- Outer side wall of a robot arm's turret. It carries one end of the shoulder shaft, which the inner wall doesn't touch, and steadies the ends of two things that the inner wall can't hold alone.
- Datum: shoulder axis, x backwards, y up; depth measured from the arm's middle plane.
- Fixed shoulder shaft: Ø15, on the axis, ends at depth 67, M5 thread in its end; up to 700 N across.
- Motor capstan's tip: 8 × 16 × 5 bearing at x -42, y -78.5, starting at depth 64; rope pull on the capstan up to 175 N.
- Stop pin: Ø8 at x -29.3, y -54.7, reaching depth 70.5; 450 N on its ring.
- Turret floor at y -99, with Ø4.5 holes at x -66, -20 and 28, depth 68, for screws from below.
- A swinging sector ends at depth 63. A balance spring, about 55 mm across, lies round x 25.5, y 47.6 at depths 61 to 71. The cover's inside is at depth 72, x -103.5 and x 39.5, and its M4 screws need threads here.
- 20 a year, indoors.

There are 9 mm between the moving sector and the cover, so this is a flat 8 mm plate of 6061, milled, standing 1 mm off the sector.

It is broad at the foot and narrows to a 20 mm radius round the shaft, which passes the balance spring by about 7 mm. A window with 6 mm corners lightens the middle.

The shaft sits in a recess 3 mm deep and is drawn in by a countersunk M5 screw, so nothing stands out under the cover. The tip bearing's seat is Ø16.2. The 0.2 mm of play is filled with adhesive once the motor's shaft has set the bearing's place, so the capstan isn't forced sideways. A Ø13 hole behind it leaves a shoulder for the outer ring.

The floor and the stop pin locate the plate, and the plate locates the shaft, so the recess must be true to the foot and to the pin's hole. The floor's holes have clearance, so the three M4 threads in the foot only hold it down. Three more M4 threads, one in the face and one in each upright edge, take the cover.

CAD program (CadQuery, mm):

```python
"""Near cheek."""

from math import acos, atan2, cos, degrees, hypot, radians, sin, sqrt
import cadquery as cq

SHOULDER_Z = 143
GLUE = 0.2  # play on the diameter of a bonded spigot or socket
LEAD_IN = 0.4
B6802 = (15, 24, 5)
B688 = (8, 16, 5)
BUFFER_BORE = 8
DRUM_TOP = 44
MOTOR_L = 70
ENCODER_L = 22
CAPSTAN_GAP = 7.4
PLATE_T = 8
PLATE_END = (MOTOR_L + ENCODER_L + PLATE_T) / 2  # depth of the inner wall's outer face; the motors lie across the turret between the two inner walls' outer faces
CHEEK_Z, SHAFT_END, CHEEK_END = (PLATE_END + z for z in (14, 17, 22))
SECTOR_R = 81.6
SECTOR_BUFFER_R = 62
MOTOR_X = 42
MOTOR_DROP = sqrt((SECTOR_R + CAPSTAN_GAP) ** 2 - MOTOR_X**2)
MOTOR_WAY = degrees(atan2(-MOTOR_DROP, -MOTOR_X))
FOOT_Y = DRUM_TOP - SHOULDER_Z
CHEEK_SCREW_X = (-66, -20, 28)
HOUSING_WALL = 2.5
HOUSING_FRONT = -106
HOUSING_BACK = 42
HOUSING_SCREW, EDGE_SCREW_Y = (-85, -75), -82


def polar(r, angle):
    return r * cos(radians(angle)), r * sin(radians(angle))


PITCH = {2: 0.4, 3: 0.5, 4: 0.7, 5: 0.8, 6: 1}
CLEAR = {2: 2.4, 3: 3.4, 4: 4.5, 5: 5.5}
SINK = 2.24  # ISO 10642 head, in diameters


def tap(plane, d, points, depth, way):
    """Blind tapped holes with their tap drill, along the plane's normal (way 1) or against it (way -1)."""
    thread = plane.pushPoints(points).circle(d / 2).extrude(way * depth, combine=False)
    drill = plane.pushPoints(points).circle((d - PITCH[d]) / 2).extrude(way * (depth + 3 * PITCH[d]), combine=False)
    return thread, drill


def outline(*circles):
    """The closed line round circles (x, y, radius) taken anticlockwise, on the inner face; radius 0 is a sharp corner."""
    runs = []
    for (x0, y0, r0), (x1, y1, r1) in zip(circles, circles[1:] + circles[:1]):
        out = atan2(y1 - y0, x1 - x0) - acos((r0 - r1) / hypot(x1 - x0, y1 - y0))
        runs.append(((x0 + r0 * cos(out), y0 + r0 * sin(out)), (x1 + r1 * cos(out), y1 + r1 * sin(out))))
    line = cq.Workplane("XY", origin=(0, 0, CHEEK_Z)).moveTo(*runs[0][0])
    for (_, b), (c, _) in zip(runs, runs[1:] + runs[:1]):
        line = line.lineTo(*b)
        if hypot(c[0] - b[0], c[1] - b[1]) > 1e-6:
            line = line.tangentArcPoint(c, relative=False)
    return line.close()


front, back = HOUSING_FRONT + HOUSING_WALL, HOUSING_BACK - HOUSING_WALL
thickness, middle = CHEEK_END - CHEEK_Z, (CHEEK_Z + CHEEK_END) / 2
window = [(-8, -76, 6), (12, -76, 6), (1, -40, 6)]
tip = (-MOTOR_X, -MOTOR_DROP)

part = (
    outline((front, FOOT_Y, 0), (back, FOOT_Y, 0), (back - 8, -70, 8), (0, 0, 20), (front + 8, -70, 8))
    .extrude(thickness)
    .cut(outline(*window).extrude(thickness))
)

# Holes from the inner face
part = (
    part.moveTo(*tip).circle(13 / 2).cutThruAll()
    .moveTo(*tip).circle((B688[1] + GLUE) / 2).cutBlind(B688[2])
    .moveTo(0, 0).circle(B6802[0] / 2).cutBlind(SHAFT_END - CHEEK_Z)
    .moveTo(*polar(SECTOR_BUFFER_R, MOTOR_WAY)).circle(BUFFER_BORE / 2).cutThruAll()
    .faces("<Z").edges("%CIRCLE").filter(lambda e: e.IsClosed()).chamfer(LEAD_IN)
    .moveTo(*HOUSING_SCREW).circle(4 / 2).cutThruAll()
)

# from the outer face
part = part.copyWorkplane(cq.Workplane("XY", origin=(0, 0, CHEEK_END))).cskHole(CLEAR[5], SINK * 5, 90)

# and in the edges
foot_plane = cq.Workplane("XZ", origin=(0, FOOT_Y, middle))
front_plane = cq.Workplane("YZ", origin=(front, EDGE_SCREW_Y, middle))
back_plane = cq.Workplane("YZ", origin=(back, EDGE_SCREW_Y, middle))
for tool in (
    *tap(foot_plane, 4, [(x, 0) for x in CHEEK_SCREW_X], 10.2, -1),
    *tap(front_plane, 4, [(0, 0)], 9, 1),
    *tap(back_plane, 4, [(0, 0)], 9, -1),
):
    part = part.cut(tool)

result = part
```
